Clamp a piston to its rod, hold a cushion seal, and keep a return spring from buckling: one part does all three, and 10,000 of it are made a year. Count from the piston face that the part clamps. The rod's end has a cone up to 1.2 mm, full M12 x 1.25 thread from 3.2 to 13 mm, and stops at 14 mm; tightening takes 30 N m. The spring round the part is 27.8 ± 0.3 mm inside. At the end of the stroke a fixed 14 mm spear comes in on the axis; its tip is at 15.5 mm, its full diameter begins at 17.5 mm, and its wide foot is at 62.5 mm. The seal needs a groove 22 mm in diameter and 7 mm wide, with its lip 5.6 mm from the groove's near wall, and must run on the spear for 41 mm.

It becomes a long sleeve nut, turned from 6061-T6 bar and anodised because the spring rubs on it.

At 27.4 mm outside it still clears the tightest spring by 0.05 mm a side. It is 61 mm long, 1.5 mm short of the spear's foot. The seal groove runs from 53 to 60 mm, which puts the lip at 58.6 mm: 58.6 − 17.5 = 41 mm of cushion. A 1 mm lip, 18 mm in bore, keeps the seal in. The 15.5 mm bore clears the spear by 0.75 mm a side.

The thread runs to 14 mm, after a 2.2 mm relief that clears the rod's cone. Tightening gives 30 / (0.2 × 0.012) = 12.5 kN, which 9.8 mm of thread carries in shear. The nut's thread fills 7/8 of the cylinder at 12 mm, so the stress there is about 12,500 / (0.875 × π × 12 × 9.8) = 39 MPa.

A socket drives it by two flats, 24 mm apart and 18 mm long. Over the seal groove they leave only 1 mm of wall, so most of the torque must go in behind the groove.

The part in OpenSCAD (millimetres):

```openscad
// Piston nut. Clamps the piston, carries the rear cushion seal in its tip and, with the cushion tube, keeps the spring from buckling. A socket drives it by its flats.

$fn = 96;
eps = 0.01;

lead = 0.3;  // lead-in chamfer of the drilled holes
piston_web = 4;
sleeve_web = 4;
pilot_len = sleeve_web + piston_web;
pilot_lead = 1.2;
tail_thread = 12;
tail_len = 22;
nut_d = 27.4;
nut_len = 61;
nut_tip_d = 25.6;
nut_taper = 1.5;
nut_flats = 24;
nut_flats_len = 18;
nut_relief_d = 12.6;
nut_relief_len = pilot_lead + 1;  // the relief clears the rod's lead-in
nut_thread_end = tail_len - pilot_len;
nut_bore = 15.5;
nut_mouth = 18;
nut_groove_d = 22;
nut_groove = [nut_len - 8, nut_len - 1];
nut_heel = [[nut_d / 2 - 0.5, 0], [nut_d / 2, 0.5]];
nut_tip = [[nut_d / 2, nut_len - nut_taper], [nut_tip_d / 2, nut_len]];
nut_inside = [
    [nut_mouth / 2 + 0.4, nut_len],
    [nut_mouth / 2, nut_len - 0.4],
    [nut_mouth / 2, nut_groove[0]],
    [nut_bore / 2, nut_groove[0]],
    [nut_bore / 2, nut_thread_end],
    [tail_thread / 2, nut_thread_end]
];
nut_relief = [
    [tail_thread / 2, nut_relief_len],
    [nut_relief_d / 2, nut_relief_len],
    [nut_relief_d / 2, lead],
    [nut_relief_d / 2 + lead, 0]
];

// The section of a square groove from the diameter to_d down to its floor, d.
module groove(d, start, end, to_d) {
    translate([to_d / 2, start])
        square([(d - to_d) / 2, end - start]);
}

module nut() {
    difference() {
        rotate_extrude()
            difference() {
                polygon(concat(nut_heel, nut_tip, nut_inside, nut_relief));
                groove(nut_groove_d, nut_groove[0], nut_groove[1], nut_bore);
            }
        for (side = [-1, 1])
            translate([side * (nut_flats + nut_d) / 2, 0, nut_len - nut_flats_len / 2 + eps / 2])
                cube([nut_d, nut_d, nut_flats_len + eps], center = true);
    }
}

nut();
```
